- Closes the top of a slide's body at the drive end, and presses down the plate that clamps the dust strip.
- Datum: bed z = 0, centre line x = 0, end of the belt cover y = 0.
- Body below: 42 wide up to z 27, 38 wide from z 31.5, top z 42.
- Clamp plate: 23.5 × 8, top at z 43.21, over M3 threads at x ±7.8, y 4.5. The same two screws hold cap, plate and strip.
- Belt cover: top at z 49.5, with a tab 5.5 wide, 1.8 thick and 2.5 long reaching in at x 0, flush with its top.
- The moving table's cover comes as near as y 23, from z 42.7 up.
- The motor beside the body can slide in to x 24.4.
- Tool plates sweep over at z 51.
- Indoors, 0 to 40 °C; 1,500 a year.

This is a visible cover with a small clamping job, so ABS will do, moulded with 1.8 mm walls. The sloping roof is 1.6 mm thick, and only 0.7 mm, which carries no load, stands between each screw well and the front face. The cap is 44.6 mm wide and 19.5 mm long, which keeps it 3.5 mm from the table's cover and 2.1 mm from the motor at its innermost.

The top runs level with the belt cover for 8.5 mm, then slopes to z 43.6. Skirts reach down to z 30.5 and straddle the body with 0.3 mm of play. A slot takes the belt cover's tab.

Two bosses stand on the clamp plate and carry the screw force straight down. The wells are 2.1 mm deep, so the M3 heads stand 0.3 mm proud and still pass 1.2 mm under a tool plate. ABS creeps, so the screws get only 0.09 N m: 150 N over 14.8 mm² is about 10 MPa. The price is a light grip on the strip, which relies on its round holes. Pins in the mould form the wells.

The model, in CadQuery:

```python
"""Top cap."""

from math import radians, tan
import cadquery as cq

MOTOR_Z = 25
BODY_FRONT = 22
BODY_HALF, NECK_HALF, BODY_TOP = 21, 19, 42
SHOULDER_LOW, SHOULDER_HIGH = 27, 31.5
DRAFT = 1
PLAY = 0.3  # round moulded, extruded and sawn faces that locate nothing
INSIDE_R = 0.6  # corners in the mouldings
CLEAR = {2.5: 2.9, 3: 3.4, 4: 4.5}
SIDES = (1, -1)
STRIP_W = 23.5
NEAR_X = 7.8
NEAR_Y = 26.5
NEAR_PLATE = (STRIP_W, 8, 1.21)
CASE_H = 49
WALL = 1.8
CASE_TOP = MOTOR_Z + CASE_H / 2
TAB_W, TAB_L = 5.5, 2.5
CAP_HALF, CAP_L, CAP_FLAT, CAP_NOSE, CAP_LOW, CAP_R = 22.3, 19.5, 8.5, 43.6, 30.5, 2.5
CAP_WELL = (7.2, 2.1)
CAP_FOOT, CAP_SEAT, CAP_SCREW_Y = BODY_TOP + NEAR_PLATE[2], CASE_TOP - CAP_WELL[1], NEAR_Y - BODY_FRONT


def lean(depth, angle=DRAFT):
    return depth * tan(radians(angle))


def both(half):
    """A symmetric outline from its right half."""
    return half + [(-x, y) for x, y in reversed(half)]


def posts(d, z0, z1):
    """Moulded bosses or cored holes at the screws, d across at z0 and wider by their draft at z1."""
    return (
        cq.Workplane("XY", origin=(0, 0, z0))
        .pushPoints([(NEAR_X * s, CAP_SCREW_Y) for s in SIDES])
        .circle(d / 2)
        .extrude(z1 - z0, taper=-DRAFT)
    )


def cap_section(z, half, front, back, r):
    """The cap's outline at z, with its back corners rounded."""
    return (
        cq.Workplane("XY", origin=(0, 0, z))
        .moveTo(-half, front)
        .lineTo(half, front)
        .lineTo(half, back - r)
        .tangentArcPoint((half - r, back), relative=False)
        .lineTo(-half + r, back)
        .tangentArcPoint((-half, back - r), relative=False)
        .close()
        .val()
    )


def cap_form(inset=0):
    """The cap's outside, or with an inset the room in it, which is open toward the belt cover."""
    front = -2 * inset
    sections = [
        cap_section(z, CAP_HALF - k, front + k, CAP_L - k, CAP_R - inset)
        for z, k in ((CAP_LOW, inset), (CASE_TOP - inset, inset + lean(CASE_TOP - CAP_LOW, 0.6)))
    ]
    slope = [(CAP_FLAT, CASE_TOP - inset), (CAP_L, CAP_NOSE - inset), (CAP_L, CASE_TOP - inset)]
    return (
        cq.Workplane(obj=cq.Solid.makeLoft(sections, True))
        .cut(cq.Workplane("YZ").polyline(slope).close().extrude(CAP_HALF, both=True))
        .edges("|X").edges(">Z").edges(">Y")
        .fillet(3 - inset)
        .edges(">Z").edges("<X or >X")
        .fillet(INSIDE_R if inset else 0.5)
    )


def body_way(y0, y1):
    """The opening by which a cap straddles the body."""
    foot, neck, top = BODY_HALF + PLAY, NECK_HALF + PLAY, BODY_TOP + PLAY
    half = [(foot, SHOULDER_LOW + 0.2), (neck + lean(10), SHOULDER_HIGH), (neck, top)]
    return (
        cq.Workplane("XZ", origin=(0, y0, 0))
        .polyline(both(half))
        .close()
        .extrude(y0 - y1)
        .edges("|Y").edges(">Z")
        .fillet(1.8)
    )


def cap_wells():
    return posts(CAP_WELL[0], CAP_SEAT, CASE_TOP).union(posts(CLEAR[3], CAP_FOOT, CAP_SEAT))


outside, room, way, wells = cap_form(), cap_form(WALL), body_way(CAP_FLAT, CAP_L + 1), cap_wells()

# for the belt cover's tab
tab_slot = cq.Workplane("XY", origin=(0, 0, CASE_TOP - WALL)).box(
    TAB_W + 0.3, 2 * TAB_L + 0.3, WALL, centered=(True, True, False)
)

result = (
    outside.cut(room)
    .cut(way)
    # screw wells, on bosses that press the clamp plate
    .union(posts(CAP_WELL[0] + 2.4, CAP_SEAT - 1.5, CASE_TOP - 1))
    .union(posts(6.6, CAP_FOOT, CAP_SEAT))
    .intersect(outside)
    .cut(wells)
    .cut(tab_slot)
)
```
